A driverless vehicle needs a wall round the front end of its chassis, 100 a year. Measured from the vehicle's centre and the underside of its 6 mm floor plate, the wall runs from 0 to 104 mm high, where a ledge plate closes it, and meets the side skirts at x = ±298, y = 261. Inside, castors at x = ±260, y = 375 each sweep a circle of 69 mm radius. A 584 mm bumper lies on a flat face at y = 472; its four M4 screws sit at x = ±80 and ±240, 12 mm up, and its lead enters through an 8 mm grommet hole at x = 272, 14 mm up. The wheels can push the bumper against an obstacle with 500 N, and people's shoes and hands meet the edges.

The wall has to go round two castors and still end at the narrower side skirts. I cut it from 2 mm DC01 sheet by laser and bend it, which needs no tool of its own.

From each seam it runs 25 mm straight, then steps out at 45° to x = 340. The castor sweeps to 329 and the inner face is at 338, so 9 mm stays free. A 47 mm chamfer takes each front corner and leaves 586 mm between the bend lines for the bumper. That makes eight bends of 45°, all with the same 2 mm inside radius. Their outside radius of 4 mm takes 1.7 mm from each end of the front face, so 582.7 mm of it is flat. The bumper reaches 0.7 mm over each bend, where the face has fallen back by less than 0.1 mm, so it still sits flat.

The four 6 mm holes take the pilots of M4 weld nuts on the inside, because nobody can hold a nut there later. They sit just above the floor plate, which backs the sheet when the bumper is pushed. The exposed cut edges are broken by 0.3 mm.

The part in build123d (millimetres):

```python
"""Front skirt."""

import math
from functools import cache
from build123d import *

CLEARANCE = 30
SKIRT_TOP = 134
SKIRT_X, SKIRT_Y, SKIRT_CHAMFER, SKIRT_STEP, SKIRT_WING_Y = 340, 472, 47, 42, 328
SKIRT_T = 2
BEND_R = 2
EDGE_BREAK = 0.3  # on cut edges that a hand meets: drawn where it is brushed; not drawn where it is milled, or the piece is tumbled
BUMPER_Z = 42
WELD_NUT = {4: (9, 3.5, 6, 0.55), 8: (14, 6.5, 10.5, 0.9)}  # DIN 929: across flats, height, pilot and its height
EDGE_GROMMET = 8
EDGE_LEAD_X = 272
EDGE_LEAD_Z = 44
SKIRT_SIDE_X, SKIRT_SIDE_Y = SKIRT_X - SKIRT_STEP, SKIRT_WING_Y - SKIRT_STEP
SKIRT_SEAM_Y = SKIRT_SIDE_Y - 25
SKIRT_QUARTER = [(SKIRT_SIDE_X, SKIRT_SIDE_Y), (SKIRT_X, SKIRT_WING_Y), (SKIRT_X, SKIRT_Y - SKIRT_CHAMFER), (SKIRT_X - SKIRT_CHAMFER, SKIRT_Y)]
BUMPER_SCREWS = (-240, -80, 80, 240)
HANGING = (Align.CENTER, Align.CENTER, Align.MAX)


def outline(points, plane=Plane.XY):
    """A closed sketch through (x, y) or (x, y, r): r rounds that corner, and a negative r chamfers it."""
    spots, corners = [Vector(p[0], p[1]) for p in points], []
    for k, here in enumerate(spots):
        r = points[k][2] if len(points[k]) > 2 else 0
        back, on = (spots[k - 1] - here).normalized(), (spots[(k + 1) % len(spots)] - here).normalized()
        half = math.radians(back.get_angle(on)) / 2
        cut = r / math.tan(half) if r > 0 else -r
        crown = here + (back + on).normalized() * (r / math.sin(half) - r) if r > 0 else None
        corners.append((here + back * cut, crown, here + on * cut))
    edges = []
    for (start, crown, end), following in zip(corners, corners[1:] + corners[:1]):
        if crown is not None:
            edges.append(Edge.make_three_point_arc(start, crown, end))
        elif (end - start).length > 1e-6:
            edges.append(Edge.make_line(start, end))
        if (following[0] - end).length > 1e-6:
            edges.append(Edge.make_line(end, following[0]))
    face = Face(Wire(edges))
    return plane * (face if face.normal_at().Z > 0 else -face)


def beside(points, by):
    """The open line through the points, moved to its left."""
    ways = [(Vector(*b[:2]) - Vector(*a[:2])).normalized() for a, b in zip(points, points[1:])]
    lefts = [Vector(-w.Y, w.X) for w in ways]
    moved = [Vector(*p[:2]) + (a + b) * (by / (1 + a.dot(b))) for p, a, b in zip(points, lefts[:1] + lefts, lefts + lefts[-1:])]
    return [(p.X, p.Y) for p in moved]


def bent(points, t, r, plane=Plane.XY):
    """The section of a bent sheet: one face runs through the points, the metal lies to their left; r is the inside radius, or one for each bend."""
    radii = r if isinstance(r, tuple) else (r,) * (len(points) - 2)
    left = [(b[0] - a[0]) * (c[1] - b[1]) > (b[1] - a[1]) * (c[0] - b[0]) for a, b, c in zip(points, points[1:], points[2:])]
    other = beside(points, t)
    near = [points[0], *((*p, q + t * side) for p, q, side in zip(points[1:], radii, left)), points[-1]]
    far = [other[0], *((*p, q + t * (not side)) for p, q, side in zip(other[1:], radii, left)), other[-1]]
    return outline(near + far[::-1], plane)


def half_round(quarter):
    return [*quarter, *((-p[0], *p[1:]) for p in quarter[::-1])]


def facing(at, way, across=None):
    """A place whose z points that way."""
    return Plane(at, across or ((0, 1, 0) if way[0] else (1, 0, 0)), way).location


def holes(points, d, depth=None, at=Location()):
    """Holes into the face at that place: right through, or so deep."""
    with Locations(*(at * Pos(*p) for p in points)):
        Cylinder(d / 2, depth, align=HANGING, mode=Mode.SUBTRACT) if depth else Hole(d / 2)


def brush(sheet, t):
    """Breaks the cut edges of a panel or plate on both faces, but for its round holes, which screws and fittings cover."""
    across = lambda edge: edge.geom_type == GeomType.LINE and abs(edge.length - t) < 0.001
    cuts = [face for face in sheet.faces() if any(across(edge) for edge in face.edges())]
    chamfer([edge for face in cuts for edge in face.edges() if not across(edge) and not edge.is_closed], EDGE_BREAK)


def end_wall(quarter, seam, height):
    """A wall round the +y end of an outline, from the seam on one side to that on the other."""
    return extrude(bent(half_round([(quarter[0][0], seam), *quarter]), SKIRT_T, BEND_R), height, mode=Mode.PRIVATE)


@cache
def make_front_skirt(brushed=True):
    with BuildPart() as skirt:
        add(end_wall(SKIRT_QUARTER, SKIRT_SEAM_Y, SKIRT_TOP - CLEARANCE))
        holes([(x, 0) for x in BUMPER_SCREWS], WELD_NUT[4][2], SKIRT_T, facing((0, SKIRT_Y, BUMPER_Z - CLEARANCE), (0, 1, 0)))
        holes([(EDGE_LEAD_X, 0)], EDGE_GROMMET, SKIRT_T, facing((0, SKIRT_Y, EDGE_LEAD_Z - CLEARANCE), (0, 1, 0)))  # the contact edge's lead
        if brushed:
            brush(skirt, SKIRT_T)
    return skirt.part


result = make_front_skirt()
```
